- Turns the steered drive unit of a driverless forklift, 95° each way from straight.
- Datum: the steering axis, and the top flange of the drive gearbox, 200 mm in diameter.
- Gearbox spigot: 139.9 mm diameter. Six M8 threads on a 160 mm circle, evenly spaced; their screws also clamp a stop ring and a bearing on top of the gear.
- Driving pinion: 17 teeth, module 3, 20°, 27 mm wide, its axis 169.5 mm from the steering axis.
- Torque about the steering axis: 250 N·m in use, 500 N·m peak.
- Greased, with a sheet guard below. Frequent small corrections around straight ahead.
- 150 a year.

Centre distance and pinion leave one answer for the teeth: 2 x 169.5 / 3 - 17 = 96, a pitch circle of 288 mm. The peak torque gives 500 / 0.144 = 3.5 kN at the teeth. At 25 mm face width the root stress is about 3,470 / (25 x 3 x 0.44) = 105 MPa, easy for C45. Wear around straight ahead matters more, so the teeth are hardened at the skin.

The blank is laser cut as a ring, then bored, hobbed, hardened and ground in the bore. The 140 mm bore centres on the spigot with 0.1 mm play, so the screws need not locate it; their holes are 9 mm. Teeth are cut 0.3 mm thin for backlash.

Teeth run all the way round though about half are used. Six holes divide 96 teeth into sixteens, so a worn gear can be refitted half a turn on with its mesh unchanged.

CAD program (build123d, mm):

```python
"""Ring gear. Centred on the spigot of the drive gearbox."""

import math
from build123d import *

SIDES = (1, -1)
CLEAR = {3: 3.4, 4: 4.5, 5: 5.5, 6: 6.6, 8: 9, 10: 11, 12: 13.5, 16: 17.5}
MODULE = 3
RING_TEETH = 96
GEAR_W = 25
BACKLASH = 0.3
SLEW_BORE = 140
SLEW_INNER_R = 80


def around(radius, count, start=0, centre=(0, 0)):
    turns = [math.radians(start + 360 * k / count) for k in range(count)]
    return [(centre[0] + radius * math.cos(a), centre[1] + radius * math.sin(a)) for a in turns]


def holes(points, d):
    with Locations(*points):
        Circle(d / 2, mode=Mode.SUBTRACT)


def gear_face(teeth):
    """Involute teeth of 20 degrees, one of them on +x."""
    pitch_r = MODULE * teeth / 2
    base_r, tip_r, root_r = pitch_r * math.cos(math.radians(20)), pitch_r + MODULE, pitch_r - 1.25 * MODULE
    involute = lambda r: math.tan(a := math.acos(min(base_r / r, 1))) - a
    half = lambda r: (math.pi * MODULE / 2 - BACKLASH) / (2 * pitch_r) + involute(pitch_r) - involute(r)
    at = lambda r, a: Vector(r * math.cos(a), r * math.sin(a))
    foot = root_r + 0.3 * MODULE  # where the round of the root begins
    low = max(base_r, foot)
    edges, step = [], 2 * math.pi / teeth
    for k in range(teeth):
        a = k * step
        for side in SIDES:
            edges.append(Edge.make_three_point_arc(*(at(r, a + side * half(r)) for r in (low, pitch_r + 0.1 * MODULE, tip_r))))
            if foot < low:
                edges.append(Edge.make_line(at(foot, a + side * half(low)), at(low, a + side * half(low))))
        edges.append(Edge.make_three_point_arc(at(tip_r, a - half(tip_r)), at(tip_r, a), at(tip_r, a + half(tip_r))))
        edges.append(Edge.make_three_point_arc(at(foot, a + half(low)), at(root_r, a + step / 2), at(foot, a + step - half(low))))
    return Face(Wire(edges))


MOTOR_SCREWS = around(SLEW_INNER_R, 6)

with BuildPart() as part:
    with BuildSketch():
        add(gear_face(RING_TEETH))
        holes([(0, 0)], SLEW_BORE)
        holes(MOTOR_SCREWS, CLEAR[8])
    extrude(amount=GEAR_W)

result = part.part
```
